Design the cap under the lower touchdown bearing of a flywheel rotor. It holds the ball bearings that carry the rotor at rest, and the probe that measures the rotor's height.

- Datum: the carrier's face that the cap is screwed to; sizes count downward from it.
- Bearing pair: 55 mm outside. A shim ring of 45 x 55 mm ends flush with the datum.
- Carrier: four M5 threads on an 82 mm circle, at 45° to the axes. A lead hole begins 52 mm from the axis.
- Rotor end: 38 mm across down to 4.75 mm, then 28 mm across down to 9.75 mm. It moves 0.25 mm up or down.
- Probe: eddy-current, M8 x 1, 25 mm long, on the axis, its tip at 10.5 mm. Its lock nut is 11 mm across flats.
- Room: 20.5 mm deep, then a well of 90 mm diameter down to 41.5 mm.
- Load: the rotor's 1,150 N, and the shock when it drops 0.25 mm.
- Vacuum. Make 300 a year.

The rotor's weight passes through the same piece that holds its height probe, so any flex shifts the reading. I chose mild steel, three times as stiff as aluminium, turned from bar.

- **Flange:** 96 mm across, which stays 4 mm clear of the lead hole, and 6 mm thick. Spread round the 64 mm boss, the weight bends it with 6 x 1,150 x 9 / (201 x 6²) = 9 MPa. That leaves a wide margin for four separate screws and a landing.
- **Bore:** 49 mm, so the cap presses only on the outer rings' shim and clears the rotor's end by 5.5 mm all round.
- **Crown:** the room inside is 14 mm deep, 4.25 mm beyond the rotor's end. The 7 mm crown gives the probe seven turns of thread, cut on the lathe square to the clamping face. The tip stands 3.5 mm clear of the crown, so it reads the rotor and not the cap.
- **Vents:** two 5.5 mm holes let the pump empty the room directly, not only through the bearings.

CAD program (FreeCAD, mm):

```python
"""Bearing cap, drawn upside down: z = 0 is the carrier's face, and z counts downward from it."""

import math
import FreeCAD as App
import Part
from FreeCAD import Vector

CLEAR = {3: 3.4, 4: 4.5, 5: 5.5, 6: 6.6, 8: 9, 10: 11, 12: 13.5, 16: 17.5}
CAP_SCREWS = (82, 4, 45)
BALL_LIP = 49
CAP_D, CAP_T, CAP_BOSS, CAP_H, CAP_ROOM, CAP_VENT, CAP_VENTS = 96, 6, 64, 21, 14, 5.5, (40, 2)
PROBE_THREAD = (8, 1)


def circle(d, n, start=0):
    turns = [math.radians(start + k * 360 / n) for k in range(n)]
    return [(d / 2 * math.cos(t), d / 2 * math.sin(t)) for t in turns]


def bore(shape, d, z0, z1, at):
    return shape.cut([Part.makeCylinder(d / 2, z1 - z0, Vector(x, y, z0)) for x, y in at])


def turned(*profile):
    """A profile of (radius, z) revolved about z; a third number rounds that corner."""
    points = [Vector(corner[0], 0, corner[1]) for corner in profile]
    section = Part.Face(Part.makePolygon(points + points[:1]))
    solid = section.revolve(Vector(0, 0, 0), Vector(0, 0, 1), 360)
    for r, z, size in (corner for corner in profile if len(corner) > 2):
        edges = [e for e in solid.Edges
                 if isinstance(e.Curve, Part.Circle)
                 and abs(e.Curve.Radius - r) < 1e-5
                 and abs(e.Curve.Center.z - z) < 1e-5]
        solid = solid.makeFillet(size, edges)
    return solid


def cap_body(*inside):
    """A cap that clamps a touchdown pair by its outer rings."""
    r, boss = CAP_D / 2, CAP_BOSS / 2
    body = turned((BALL_LIP / 2, 0), (r - 0.5, 0), (r, 0.5), (r, CAP_T - 0.5), (r - 0.5, CAP_T), (boss, CAP_T, 0.4), (boss, CAP_H - 0.5), (boss - 0.5, CAP_H), *inside)
    return bore(body, CLEAR[5], 0, CAP_T, circle(*CAP_SCREWS))


hole = PROBE_THREAD[0] / 2
cap = cap_body((hole, CAP_H), (hole, CAP_ROOM), (BALL_LIP / 2, CAP_ROOM, 1))
cap = bore(cap, CAP_VENT, CAP_ROOM, CAP_H, circle(*CAP_VENTS))

result = cap
Part.show(result)
```
